A relay lens must sit on the beam axis of an optical stage, held by a tube in the stage's base plate. Measured forward from the floor of a 39.4 mm recess in that plate, the plate's front face is at 1.7 mm and the lens's flat face belongs at 3.4 mm. The floor has a 14 mm bore, 4.8 mm deep, and three M2 threads at 14.5 mm radius, at 30°, 150° and 270°. The lens is 12 mm across (+0/−0.025) and 3.5 mm thick at its rim; a ring with an M13 × 0.5 thread will hold it from the front. Ahead lies a 16 mm port, sunk 40 mm across and 1 mm deep, which the tube may enter by 15 mm with its ring, and a moving carriage passes 14.8 mm behind the floor. Leave 10 mm clear for the light and avoid reflections. We build 120 a year for clean rooms.

Lens seat, thread and spigot have to share one axis, which makes this a turned part. It is 6061-T6, anodised deep black against stray light.

The lens cell is 12.06 mm, so even the largest lens drops in with 0.06 mm of play, and a tapered lead-in guides it. It rests on a shoulder 1 mm wide round the 10 mm bore. In front, 3.5 mm of M13 × 0.5 thread takes the ring. The outside is 15.5 mm, which clears the 16 mm port and leaves 1.25 mm of wall round the thread.

A 13.96 mm spigot centres the tube in the plate. It is 12 mm long and ends 2.8 mm short of the carriage. The flange, 39 × 2.5 mm, stands 0.8 mm above the plate, within the sunk port, and its three screw holes are countersunk to keep the heads flush.

CAD program (FreeCAD, mm):

```python
"""Optical tube."""

import math
import FreeCAD as App
import Part
from FreeCAD import Vector

UP = Vector(0, 0, 1)
DOWN = Vector(0, 0, -1)
FINE_PITCH = 0.5
CLEAR = {1.6: 1.8, 2: 2.4, 2.5: 2.9, 3: 3.4, 4: 4.5}  # ISO 273 medium
LEAD_IN = 0.3
SLIP = 0.04  # taken off a spigot that slips into its seat
TUBE_D, TUBE_OUT, TUBE_BORE = 15.5, 9.5, 10
TUBE_FLANGE_D, TUBE_FLANGE_T, TUBE_SINK = 39, 2.5, 1.7
TUBE_SPIGOT_D, TUBE_SPIGOT_L = 14, 12
TUBE_L = TUBE_OUT + TUBE_SINK
TUBE_SCREWS = [(14.5 * math.cos(math.radians(a)), 14.5 * math.sin(math.radians(a))) for a in (30, 150, 270)]
LENS_D, LENS_T = 12, 3.5
LENS_CELL_D = LENS_D + 0.06  # for a stock lens of 12 +0/-0.025
RING_D = 13
RING_L = 6
RING_PROUD = 1.7
LENS_SEAT = TUBE_L + RING_PROUD - RING_L - LENS_T


def countersink(d, small, at, along):
    return Part.makeCone(d / 2, small / 2, (d - small) / 2, at, along)


def turned(profile):
    """Revolves a profile of (diameter, z) about z."""
    points = [Vector(d / 2, 0, z) for d, z in profile]
    face = Part.Face(Part.makePolygon(points + points[:1]))
    return face.revolve(Vector(0, 0, 0), UP, 360)


TUBE_FRONT = [(TUBE_D - 2 * LEAD_IN, TUBE_L), (TUBE_D, TUBE_L - LEAD_IN), (TUBE_D, TUBE_FLANGE_T), (TUBE_FLANGE_D, TUBE_FLANGE_T)]
TUBE_REAR = [(TUBE_SPIGOT_D - 1, -TUBE_SPIGOT_L), (TUBE_SPIGOT_D - SLIP, 0.5 - TUBE_SPIGOT_L), (TUBE_SPIGOT_D - SLIP, 0), (TUBE_FLANGE_D, 0)]
TUBE_THREAD, TUBE_CORE = 3.5, 4.5
TUBE_INSIDE = [(RING_D, TUBE_L), (RING_D, TUBE_L - TUBE_THREAD), (RING_D - FINE_PITCH, TUBE_L - TUBE_THREAD), (RING_D - FINE_PITCH, TUBE_L - TUBE_CORE),
               (LENS_CELL_D, TUBE_L - TUBE_CORE - 2 * LEAD_IN), (LENS_CELL_D, LENS_SEAT), (TUBE_BORE, LENS_SEAT), (TUBE_BORE, -TUBE_SPIGOT_L)]

part = turned(TUBE_FRONT + TUBE_REAR[::-1] + TUBE_INSIDE[::-1])
for x, y in TUBE_SCREWS:
    at = Vector(x, y, TUBE_FLANGE_T)
    part = part.cut(Part.makeCylinder(CLEAR[2] / 2, TUBE_FLANGE_T, at, DOWN))
    part = part.cut(countersink(4.5, CLEAR[2], at, DOWN))

result = part
Part.show(result)
```
